- The pale, pearl-look cover on the face of a pocket knife; the hand holds it and the buyer sees it first.
- Origin at the handle's centre, x along the handle, y toward the back, z up from the flat steel plate beneath.
- Plate outline to follow: back arc of radius 600 through y = 5.3, belly arc of radius 240 through y = -8.4, both at x = 0. Both arcs have their centres on the +y side, so the back is hollow and the belly bulges.
- Steel end caps meet it at x = ±31, on joints leaning 6° that draw together toward the back. They are 2.2 high, crowned to radius 40 across the handle, with edges rounded to 1.7. The cover must match them.
- Brass pins, riveted at assembly, have their heads in it: 2.4 mm at (0, 2.5) with a 2.9 head, and 1.6 mm at (±25.8, -0.4) with 2.4 heads, all flush.
- An oval metal badge, 9.4 x 7.6 x 0.8, sits at (-12.4, -1.4) with its top at z = 2.2.
- Light, and no hand-cut shell: the price forbids it.
- Sweat and knocks. 50,000 a year.

Acetate sheet sliced from a swirled block gives the pearl look at a fraction of steel's weight. The swirl comes from the block, so the cover is routed from sheet and buffed, not moulded.

It takes the crown and edge rounding of the end caps, so the hand feels no step. At each joint it stops 0.15 mm short, which leaves room for glue. The underside is flat, so it lies fully on the plate.

Riveting swells a pin, and a tight hole would crack the plastic. The holes are therefore 2.5 and 1.7 mm, 0.1 mm over their pins. Each flares at 90° to take its head.

The badge's recess is 0.15 mm larger all round and 0.8 mm deep. It leaves 1.4 mm of plastic beneath.

CAD program (FreeCAD, mm):

```python
"""Front scale."""

from math import hypot, radians, sqrt, tan
import FreeCAD as App
import Part
from FreeCAD import Vector

END_X = 45
BACK_Y, BACK_R = 5.3, 600
BELLY_Y, BELLY_R = -8.4, 240
MID_Y, MID_R = (BACK_Y + BELLY_Y) / 2, 2 / (1 / BACK_R + 1 / BELLY_R)
CROWN_R, EDGE_R = 40, 1.7
SEAM_X, SEAM_ANGLE, GLUE = 31, 6, 0.15
SHIELD_AT, SHIELD_A, SHIELD_B, SHIELD_END_R = (-12.4, -1.4), 4.7, 3.8, 3.2
SHIELD_T = 0.8
SIDE_T = 2.2
CENTRE_X, CENTRE_Y, CENTRE_HOLE, CENTRE_HEAD = 0, 2.5, 2.5, 2.9
RIVET_X, RIVET_Y, RIVET_HOLE, RIVET_HEAD = 25.8, -0.4, 1.7, 2.4


def arc_point(x, y0, radius):
    """The point at x on one of the handle's arcs."""
    return Vector(x, y0 + radius - sqrt(radius**2 - x**2), 0)


def crown_z(x, y):
    """Height over the liner of a side's crown."""
    across = MID_R - hypot(x, y - MID_Y - MID_R)
    return SIDE_T - CROWN_R + sqrt(CROWN_R**2 - across**2)


def side():
    """The crowned form, rounded along back and belly."""
    crown = Part.makeTorus(MID_R, CROWN_R, Vector(0, MID_Y + MID_R, SIDE_T - CROWN_R), Vector(0, 0, 1))
    back_left, back_right = arc_point(-END_X, BACK_Y, BACK_R), arc_point(END_X, BACK_Y, BACK_R)
    belly_left, belly_right = arc_point(-END_X, BELLY_Y, BELLY_R), arc_point(END_X, BELLY_Y, BELLY_R)
    outline = Part.Wire([
        Part.Arc(back_left, Vector(0, BACK_Y, 0), back_right).toShape(),
        Part.LineSegment(back_right, belly_right).toShape(),
        Part.Arc(belly_right, Vector(0, BELLY_Y, 0), belly_left).toShape(),
        Part.LineSegment(belly_left, back_left).toShape(),
    ])
    form = Part.Face(outline).extrude(Vector(0, 0, 2 * SIDE_T)).common(crown)
    top = max(form.Faces, key=lambda f: f.CenterOfMass.z)
    edges = sorted(top.Edges, key=lambda e: e.CenterOfMass.y)
    return form.makeFillet(EDGE_R, [edges[0], edges[-1]])


def between_seams():
    """The space between the two joints of scale and bolster, less the glue."""
    x, y = SEAM_X - GLUE, 10
    lean = y * tan(radians(SEAM_ANGLE))
    z = -2 * SIDE_T
    outline = Part.makePolygon([
        Vector(-x - lean, -y, z),
        Vector(x + lean, -y, z),
        Vector(x - lean, y, z),
        Vector(-x + lean, y, z),
        Vector(-x - lean, -y, z),
    ])
    return Part.Face(outline).extrude(Vector(0, 0, 4 * SIDE_T))


def countersunk(x, y, d, head_d):
    """A shank of diameter d that rises through a side and flares to the pin's head."""
    top, r, head = crown_z(x, y), d / 2, head_d / 2
    flare_z = top - head + r
    shank = Part.makeCylinder(r, flare_z, Vector(x, y, 0))
    flare = Part.makeCone(r, head + 1, top + 1 - flare_z, Vector(x, y, flare_z))
    return shank.fuse(flare)


def shield_pocket():
    """The shield's outline of four arcs, grown by the glue, as a cutter."""
    side_r = (SHIELD_A**2 + SHIELD_B**2 - 2 * SHIELD_A * SHIELD_END_R) / (2 * (SHIELD_B - SHIELD_END_R))
    a, b, end_r = SHIELD_A + GLUE, SHIELD_B + GLUE, SHIELD_END_R + GLUE
    # where the side arcs run into the end arcs
    x = (SHIELD_A - SHIELD_END_R) * (1 + end_r / (side_r - SHIELD_END_R))
    y = (side_r - SHIELD_B) * end_r / (side_r - SHIELD_END_R)
    outline = Part.Wire([
        Part.Arc(Vector(-x, y, 0), Vector(0, b, 0), Vector(x, y, 0)).toShape(),
        Part.Arc(Vector(x, y, 0), Vector(a, 0, 0), Vector(x, -y, 0)).toShape(),
        Part.Arc(Vector(x, -y, 0), Vector(0, -b, 0), Vector(-x, -y, 0)).toShape(),
        Part.Arc(Vector(-x, -y, 0), Vector(-a, 0, 0), Vector(-x, y, 0)).toShape(),
    ])
    pocket = Part.Face(outline).extrude(Vector(0, 0, SIDE_T))
    return pocket.translated(Vector(*SHIELD_AT, SIDE_T - SHIELD_T))


cover = side().common(between_seams())
for x in (-RIVET_X, RIVET_X):
    cover = cover.cut(countersunk(x, RIVET_Y, RIVET_HOLE, RIVET_HEAD))
cover = cover.cut(countersunk(CENTRE_X, CENTRE_Y, CENTRE_HOLE, CENTRE_HEAD))

result = cover.cut(shield_pocket())
Part.show(result)
```
